This is the base of a small quadcopter. It carries four motors, the electronics and an upper deck. Positions are from its centre.

- Motors at 44 mm to each side, 36 mm fore and aft. Each has four M2 threads on a 9 mm circle, and its shaft end must be reachable from below.
- Deck posts, threaded M2: 7.8 mm to each side at 21.1 mm forward, and 6.2 mm to each side at 28.3 mm aft.
- Flight board, 30 mm square and turned 45 degrees, on four upright M2 screws 18.03 mm ahead, behind, left and right. It lies 2.5 mm above the plate with bare solder joints below, and needs cooling air from underneath.
- A camera housing hooks over the front end, 35.2 mm forward, and a plug holder bears on the back end, 31 mm aft.
- A 50 N push up or down at any motor must not break it; flight thrust is 1.2 N a motor.
- Outdoors, 0 to 35 °C. Keep it light.
- 5,000 a year.

The 50 N push decides this plate. I run an arm 7.4 mm wide to each motor in 2 mm woven glass-epoxy. At the root, 37 mm from the motor, the stress is 50 x 37 / 4.9 = about 380 MPa against some 450. At 1.5 mm thick it would be about 670. The 450 holds only along the fibres. Cut square to the sheet, the arms would lie at 41 degrees to them, where the laminate bears under 300 and an arm would break. So the plate must be cut turned 45 degrees on the sheet, which brings every arm within 4 degrees of warp or weft. Two of the arms then follow the weft, where ordinary sheet is only sure of some 345 and could break at 380. So the sheet must be ordered with at least 450 MPa in bending both ways, which the stronger circuit-board laminates have.

Glass-epoxy also insulates, so the board's bare joints can't short on it as they could on carbon. It is drilled and routed from sheet, and every inside corner is rounded for the cutter.

The arms widen to 15 mm pads under the motors. Each pad has four 2.2 mm holes and a 4.5 mm hole in the middle, through which the shaft can be backed. Ears reach 21.3 mm to each side to carry the outer board screws. The board's four holes are 3.2 mm, for press nuts, since 2 mm of laminate holds no useful M2 thread. A 12 mm square window, turned with the board, lets air in below it.

The part in FreeCAD (millimetres):

```python
"""Main plate. Forward is -y; the underside is at z = 0, and PLATE_Z is its height in the aircraft."""

import FreeCAD as App
import Part
from FreeCAD import Vector
from math import cos, radians, sin, tan

M2_CLEAR = 2.2
NUT_HOLE = 3.2
PLATE_Z, PLATE_T = 2.0, 2.0
PLATE_TOP = PLATE_Z + PLATE_T
MOTOR_X, MOTOR_Y = 44, 36
ARM_ANGLE, ARM_W = 41, 7.4
PAD_EDGE = [(-9, ARM_W / 2, 6), (-4.8, 7.5, 3), (2, 7.5, 6), (6.2, 6.8, 1.5)]  # along the arm from the motor, across, radius
PAD_TIP = (10.1, 0, 1.5)
NOSE_EDGE = [(4.6, -35.2, 1.5), (8.7, -30.8, 1.5)]  # x, y, radius
NOSE_ROOT_X, EAR_ROOT_X, TAIL_ROOT_X = 13, 17, 10.2  # where nose, ear and tail meet the arms
ROOT_R = 2
EAR_X, EAR_W, EAR_R = 21.3, 6.4, 2
TAIL_END = (8.7, 31, 2.5)
PLATE_WINDOW, PLATE_WINDOW_R = 12, 2  # lets air reach the board's underside
MOTOR_PCD, SHAFT_RELIEF = 9, 4.5  # 11xx motor foot: four M2 on a 9 mm circle
FRONT_POST, REAR_POST = (7.8, -21.1), (6.2, 28.3)
POSTS = [(side * x, y) for x, y in (FRONT_POST, REAR_POST) for side in (-1, 1)]
BOARD_TURN = 45
BOARD_PITCH = 25.5
GROMMET_FOOT = 2.5
BOARD_Z = PLATE_TOP + GROMMET_FOOT
BOARD_PLACE = App.Placement(Vector(0, 0, BOARD_Z), App.Rotation(Vector(0, 0, 1), BOARD_TURN))
CORNERS = [(-1, -1), (1, -1), (1, 1), (-1, 1)]
ARM_PLACES = [
    App.Placement(
        Vector(sx * MOTOR_X, sy * MOTOR_Y, 0),
        App.Rotation(Vector(0, 0, 1), sy * (ARM_ANGLE if sx > 0 else 180 - ARM_ANGLE)),
    )
    for sx, sy in CORNERS
]
FOOT_XY = MOTOR_PCD / 2 * cos(radians(45))
INNER_FEET, OUTER_FEET = ([(way * FOOT_XY, side * FOOT_XY) for side in (-1, 1)] for way in (-1, 1))
BOARD_CORNERS = [(sx * BOARD_PITCH / 2, sy * BOARD_PITCH / 2) for sx, sy in CORNERS]


def moved(place, x, y, z=0):
    """A point of a placed piece, in the product's frame."""
    return tuple(round(v, 3) for v in place.multVec(Vector(x, y, z)))


GROMMETS = [moved(BOARD_PLACE, x, y)[:2] for x, y in BOARD_CORNERS]
MOTOR_HOLES = [moved(arm, x, y)[:2] for arm in ARM_PLACES for x, y in INNER_FEET + OUTER_FEET]


def rounded_outline(corners):
    """A face through corners (x, y, radius)."""
    points = [Vector(x, y, 0) for x, y, _ in corners]
    arcs = []
    for i, (x, y, radius) in enumerate(corners):
        corner = points[i]
        back = (points[i - 1] - corner).normalize()
        ahead = (points[(i + 1) % len(points)] - corner).normalize()
        half_angle = back.getAngle(ahead) / 2
        inward = (back + ahead).normalize()
        setback = radius / tan(half_angle)
        middle = corner + inward * (radius / sin(half_angle) - radius)
        arcs.append((corner + back * setback, middle, corner + ahead * setback))

    edges = []
    for i, (start, middle, end) in enumerate(arcs):
        edges.append(Part.LineSegment(arcs[i - 1][2], start).toShape())
        edges.append(Part.Arc(start, middle, end).toShape())
    return Part.Face(Part.Wire(edges))


def both_sides(half):
    """The corners of one side, and then their mirror images in x."""
    return half + [(-c[0], *c[1:]) for c in reversed(half)]


def both_edges(edge, tip):
    """The corners of one edge of an arm, its tip, and then the other edge."""
    return edge + [tip] + [(x, -y, r) for x, y, r in reversed(edge)]


def plate_outline():
    slope, half = tan(radians(ARM_ANGLE)), ARM_W / 2 / cos(radians(ARM_ANGLE))

    def root(x, edge):
        return MOTOR_Y - (MOTOR_X - x) * slope + edge * half

    def pad(arm):
        return [(*moved(arm, x, -y)[:2], r) for x, y, r in both_edges(PAD_EDGE, PAD_TIP)]

    ear = [(EAR_ROOT_X, -root(EAR_ROOT_X, -1), ROOT_R), (EAR_X, -EAR_W / 2, EAR_R), (EAR_X, EAR_W / 2, EAR_R), (EAR_ROOT_X, root(EAR_ROOT_X, -1), ROOT_R)]
    nose = NOSE_EDGE + [(NOSE_ROOT_X, -root(NOSE_ROOT_X, 1), ROOT_R)]
    tail = [(TAIL_ROOT_X, root(TAIL_ROOT_X, 1), ROOT_R), TAIL_END]
    return rounded_outline(both_sides(nose + pad(ARM_PLACES[1]) + ear + pad(ARM_PLACES[2]) + tail))


def hole(x, y, diameter):
    return Part.makeCylinder(diameter / 2, PLATE_T, Vector(x, y, 0))


outline = plate_outline()
plate = outline.extrude(Vector(0, 0, PLATE_T))

window = rounded_outline([(sx * PLATE_WINDOW / 2, sy * PLATE_WINDOW / 2, PLATE_WINDOW_R) for sx, sy in CORNERS])
window.rotate(Vector(0, 0, 0), Vector(0, 0, 1), BOARD_TURN)

cuts = [window.extrude(Vector(0, 0, PLATE_T))]
cuts += [hole(arm.Base.x, arm.Base.y, SHAFT_RELIEF) for arm in ARM_PLACES]
cuts += [hole(x, y, M2_CLEAR) for x, y in MOTOR_HOLES + POSTS]
cuts += [hole(x, y, NUT_HOLE) for x, y in GROMMETS]

result = plate.cut(cuts)
Part.show(result)
```
